An M18 x 1 door sensor sits in the front sheet of an oven's body and has to be set and replaced from the front, with the back out of reach once the oven is built. Datum: the sheet's rear face, on the sensor's axis. The sheet is 1.5 mm mild steel with an 18.5 mm hole. Behind it the sensor's body reaches 43.5 mm back. A frame post stands 20.4 mm to one side of the axis. A lock nut on the front face fixes the sensor's depth, so whatever holds the thread must resist a fitter's spanner. The sensor itself weighs 55 g. Indoors, close to room temperature. 450 a year.

The sheet is far too thin for a thread, and a nut behind it would be out of reach. So the thread goes into a bush that is welded to the back of the sheet and stays there.

I turn it from 25.4 mm S235 bar, which welds well to the mild steel sheet. Round an M18 thread that leaves a 3.7 mm wall, enough to weld against, and the outside stays 7.7 mm from the post. The bush is 12 mm long, twelve turns of the 1 mm pitch, so the sensor stands square and the lock nut has something solid to pull against.

The end toward the sheet is left flat and the far end gets a 0.5 mm chamfer. Each piece is drilled, tapped and parted off the bar. The thread is masked when the panel is powder coated.

CAD program (OpenSCAD, mm):

```openscad
// Sensor boss. Welded behind the stile, so that the sensor is set and changed from the front.

$fn = 96;

BREAK = 0.5;  // chamfer on turned edges
SENSOR_D = 18;
SENSOR_BOSS = 12;
BOSS_D = 25.4;

d = BOSS_D;
bore = SENSOR_D;
length = SENSOR_BOSS;
bevel = BREAK;

rotate_extrude()
    polygon([
        [bore / 2, 0],
        [d / 2, 0],
        [d / 2, length - bevel],
        [d / 2 - bevel, length],
        [bore / 2, length]
    ]);
```
